Two of these flank the column that carries the lifter's boom; 240 a year. Datum is the boom's pivot axis, with the column's length running down from it. The pivot sits in a boss 80 mm across that passes through both cheeks. The column's foot plate lies 1,320 mm below and is 194 mm long fore and aft. Two cross plates join the cheeks between foot and pivot. A control box hangs on one cheek by four M8 × 12 screws, 550 and 700 mm down and 40 mm either side of the centre line, through 2 mm sheet. The boom swings over the top: above the pivot axis stay within 85 mm of it. Each cheek takes half of an 80 kN pull along the column and of 6 kN·m fore-and-aft bending at the foot. People brush past it.

Most of the load is a straight pull, with the bending greatest at the foot. A parallel plate 180 mm wide suits both and stays inside the foot plate's 194 mm, leaving a ledge for the weld.

In 12 mm S355 the pull gives 40 kN over 2,160 mm², 19 MPa. The bending gives 3 kN·m over 64.8 cm³, 46 MPa. Together that is 65 MPa at the foot, which leaves room for side loads.

The top rounds off to a 60 mm radius about the pivot, with 30 mm shoulders, so the boom clears it. The boss hole is 80.4 mm, a small gap for fitting before welding.

The box's four M8 threads are cut in the plate; the screws enter 10 mm. Both cheeks carry them, so there is one part to cut. It is laser-cut, and its edges are broken for passing hands.

The model, in FreeCAD:

```python
"""Column cheek."""

import math

import FreeCAD as App
import Part
from FreeCAD import Vector

WELD_GAP = 0.4  # round a boss that is welded into a plate
BOSS_D = 80
COLUMN_L = 1320
COLUMN_DEEP = 180
COLUMN_T = 12
COLUMN_TOP_R = 60
BOX_SCREWS = [(f, c) for f in (-40, 40) for c in (-550, -700)]  # on the column


def sin(a): return math.sin(math.radians(a))


def cos(a): return math.cos(math.radians(a))


def polar(r, a, at=(0, 0)): return at[0] + r * cos(a), at[1] + r * sin(a)


def heading(a, b): return math.degrees(math.atan2(b[1] - a[1], b[0] - a[0]))


def belt(*rounds):
    """A face inside a belt laid anticlockwise round circles (x, y, r); r < 0 is a hollow, r = 0 a corner."""
    runs = []
    for a, b in zip(rounds, (*rounds[1:], rounds[0])):
        out = heading(a, b) - 90 - math.degrees(math.asin((b[2] - a[2]) / math.dist(a[:2], b[:2])))
        runs.append((Vector(*polar(a[2], out, a), 0), Vector(*polar(b[2], out, b), 0), out))
    edges = []
    for c, before, after in zip(rounds, (runs[-1], *runs), runs):
        if c[2]:
            sweep = (after[2] - before[2]) % 360 - (360 if c[2] < 0 else 0)
            middle = Vector(*polar(c[2], before[2] + sweep / 2, c), 0)
            edges.append(Part.Arc(before[1], middle, after[0]).toShape())
        edges.append(Part.LineSegment(after[0], after[1]).toShape())
    return Part.Face(Part.Wire(edges))


def holes(d, points):
    return [Part.makeCylinder(d / 2, COLUMN_T, Vector(x, y, 0)) for x, y in points]


half = COLUMN_DEEP / 2
outline = belt((-half, -COLUMN_L, 0), (half, -COLUMN_L, 0), (half - 30, -25, 30), (0, 0, COLUMN_TOP_R), (30 - half, -25, 30))
part = outline.extrude(Vector(0, 0, COLUMN_T))
part = part.cut(holes(BOSS_D + WELD_GAP, [(0, 0)]) + holes(8, BOX_SCREWS))

result = part
Part.show(result)
```
